This is the right-hand landing skid of a 150 kg spraying drone. Heights are from the ground, x is forward of the aircraft's middle.
- It ends in two sockets, 70 mm long with a 30.5 mm bore. The front one's top is at x = 374, height 440, and leans so that the leg runs forward by 32 degrees on its way down. The rear one is at x = -352, height 574; its leg runs back by 21 degrees. Both axes start 204 mm from the aircraft's centre plane and splay outward by 4.5 degrees.
- Two M6 bolts cross each socket, 15 and 53 mm below its top.
- Clamps for cross braces grip the legs at heights of 292 (front) and 264 (rear) and need a straight length there.
- A lamp with a saddle for 30 mm tube sits on the front leg at height 140, on one M5 bolt in a 7 mm sleeve.
- It lands at twice the weight: 1,470 N on this skid.
- Stubble, ridges, fertiliser. 500 a year.

One continuous tube makes both legs and the runner, with no welds to soften or crack. The sockets call for 30 mm; I take 6061 with a 2 mm wall, bend it soft, solution-treat and quench it, straighten it, age it to T6 and powder coat it. Ageing alone would leave soft tube soft, and it would bend at the first hard landing.

The runner touches the ground only near its ends. Between them it rises so that its underside is 98 mm up, and a lower ridge there doesn't rock the aircraft. All seven bends have a 60 mm radius, so one tool makes them.

Each foot takes about 735 N. The weakest section is at the lamp's hole in the front leg. If only the inner end of that foot touches, the force acts 119 mm behind it: 87 N m on 0.8 cm3, or about 110 MPa. T6 tube yields at more than twice that.

The front leg bends again at a height of 178 mm, below the brace's clamp, and goes down almost upright. The bolt holes are 6.6 mm, and the lamp's sleeve goes through a 7 mm hole. That hole is plugged while the tube is coated, as powder in it would keep the sleeve out.

CAD program (CadQuery, mm):

```python
"""Right skid."""

import math
import cadquery as cq

CLEAR = {3: 3.4, 4: 4.5, 5: 5.5, 6: 6.6, 8: 9, 12: 12.5}
SPACER = {5: 7, 6: 9, 8: 14}  # sleeves that keep a bolt from crushing a tube
RAIL_OUT = 228
SKID_D, SKID_WALL, SKID_BEND, SKID_Y, SPLAY = 30, 2, 60, 252, 4.5
FRONT_LEG, REAR_LEG = (374, 440, 32), (-352, 574, -21)
KNEE_Z, TOE_X = 178, 552
SKID_RUN = [(400, 15), (288, 113), (-270, 113), (-385, 15)]
SOCKET_T = 44
SOCKET_AXIS = 24
LEG_BOLTS = (15, 53)
LAMP_Z = 140


def point(frame, *xyz):
    return cq.Vector(*(frame * cq.Location(xyz)).toTuple()[0])


def way(frame, *xyz):
    return (point(frame, *xyz) - point(frame, 0, 0, 0)).normalized()


def slope(degrees):
    return math.tan(math.radians(degrees))


def drill(origin, direction, d, depth):
    """A plain hole's tool, which runs from the origin against the direction."""
    return cq.Workplane(obj=cq.Solid.makeCylinder(d / 2, depth, origin, direction * -1))


def leg_frame(leg, side):
    """At the top of a leg socket, on its outer face; z runs up the leg and y outward."""
    return (
        cq.Location((leg[0], side * RAIL_OUT, leg[1]))
        * cq.Location((0, 0, 0), (0, 1, 0), -leg[2])
        * cq.Location((0, 0, 0), (0, 0, 1), 90 - 90 * side)
    )


LEG_WAY = (0, math.sin(math.radians(SPLAY)), -math.cos(math.radians(SPLAY)))


def on_leg(leg, side, z):
    """The point of a leg's axis at a height."""
    frame = leg_frame(leg, side)
    top, down = point(frame, 0, -SOCKET_AXIS, 0), way(frame, *LEG_WAY)
    return top + down * ((z - top.z) / down.z)


def skid_points(side):
    front = point(leg_frame(FRONT_LEG, side), 0, -SOCKET_AXIS, 0)
    rear = point(leg_frame(REAR_LEG, side), 0, -SOCKET_AXIS, 0)
    knee, heel = on_leg(FRONT_LEG, side, KNEE_Z), on_leg(REAR_LEG, side, SKID_D / 2)
    run = [
        cq.Vector(x, side * (SKID_Y - (z - SKID_D / 2) * slope(SPLAY)), z)
        for x, z in [(TOE_X, SKID_D / 2), *SKID_RUN]
    ]
    return [front + (knee - front).normalized() * 2, knee, *run, heel, rear + (heel - rear).normalized() * 2]


def lamp_frame(side):
    """On the front leg's axis under the knee; x looks ahead."""
    knee, toe = skid_points(side)[1:3]
    up = (knee - toe).normalized()
    origin = toe + up * ((LAMP_Z - toe.z) / up.z)
    return cq.Location(cq.Plane(origin, cq.Vector(0, 1, 0).cross(up), up))


def skid_path(points):
    edges = []
    start = points[0]
    for before, at, after in zip(points, points[1:], points[2:]):
        a, b = (at - before).normalized(), (after - at).normalized()
        setback = SKID_BEND * math.tan(a.getAngle(b) / 2)
        bend_start, bend_end = at - a * setback, at + b * setback
        edges.append(cq.Edge.makeLine(start, bend_start))
        edges.append(cq.Edge.makeTangentArc(bend_start, a, bend_end))
        start = bend_end
    edges.append(cq.Edge.makeLine(start, points[-1]))
    return cq.Wire.assembleEdges(edges)


def skid(side):
    points = skid_points(side)
    tube = (
        cq.Workplane(cq.Plane(points[0], normal=points[1] - points[0]))
        .circle(SKID_D / 2)
        .circle(SKID_D / 2 - SKID_WALL)
        .sweep(skid_path(points), transition="transformed")
    )
    for leg in (FRONT_LEG, REAR_LEG):
        frame = leg_frame(leg, side)
        for z in LEG_BOLTS:
            tube = tube.cut(drill(point(frame, 0, 0, -z), way(frame, 0, 1, 0), CLEAR[6], SOCKET_T))
    lamp = lamp_frame(side)
    return tube.cut(drill(point(lamp, SKID_D, 0, 0), way(lamp, 1, 0, 0), SPACER[5], 2 * SKID_D))


result = skid(-1)
```
